- Forms the bottom wall of a closed gantry beam, on each side of the pad from which a robot hangs.
- Datum: the robot's vertical axis, x along the beam. The left gap runs from x −1,300 to −225, the right one from 225 to 1,300. The beam's side plates are 470 mm apart.
- Cables pass down at x −500 on the left; a rope passes down at x 1,025 on the right. Both are in the middle of the width.
- Each passage takes a frame of 150 x 95 mm that needs a 112 x 65 mm opening, long side along x, and is held by four M5 screws at ±65 and ±38 mm from its centre.
- The beam carries 750 N m of torsion to each side and must stay stiff.
- Indoors, with cutting dust.
- Yearly need: 120.

Both gaps are 1,075 mm long, and both openings lie 800 mm from the gap's left end. One plate therefore serves both sides without being turned or mirrored, and one cutting program makes all 120.

It is laser cut from 15 mm S235, 1,075 x 470 mm, and welded in. Strength does not set the thickness: 750 N m round a box of about 485 x 435 mm gives a shear flow of 1.8 N/mm, or 0.12 MPa. Stiffness does, since a closed box's twist falls in proportion to its wall.

The 112 x 65 mm window has 5 mm corner radii and is no larger than the frame needs, so most of the wall stays whole. The four M5 holes are tapped straight through the plate. Fifteen millimetres is ample thread, and no nuts are needed inside a beam that nobody can reach into there.

The part in OpenSCAD (millimetres):

```openscad
// Beam soffit. The origin is the middle of its underside, 762.5 mm to the left or right of the robot's axis; x runs along the beam, z up into it.

$fn = 96;

PORTAL_W = 4600;
PORTAL_D = 500;
LEG_W = 600;
HAUNCH = 400;
WALL = 15;
PAD_L = 450;
ENTRY = [112, 65];
ENTRY_R = 5;
ENTRY_X = 500;
INNER_D = PORTAL_D - 2 * WALL;
OPENING = PORTAL_W / 2 - LEG_W;
SOFFIT_L = OPENING - HAUNCH - PAD_L / 2;
SOFFIT_PITCH = PAD_L + SOFFIT_L;
ENTRY_SCREW_M = 5;
ENTRY_SCREWS = corners(65, 38);

function corners(a, b) = [for (i = [-1, 1], j = [-1, 1]) [i * a, j * b]];

// A rectangle round its middle, with rounded corners.
module oblong(size, radius) {
    offset(r = radius)
        square([size.x - 2 * radius, size.y - 2 * radius], center = true);
}

// The cable entry and the tapped holes for its frame.
module entry() {
    oblong(ENTRY, ENTRY_R);
    for (p = ENTRY_SCREWS)
        translate(p)
            circle(d = ENTRY_SCREW_M);
}

linear_extrude(height = WALL)
    difference() {
        square([SOFFIT_L, INNER_D], center = true);
        translate([SOFFIT_PITCH / 2 - ENTRY_X, 0])
            entry();
    }
```
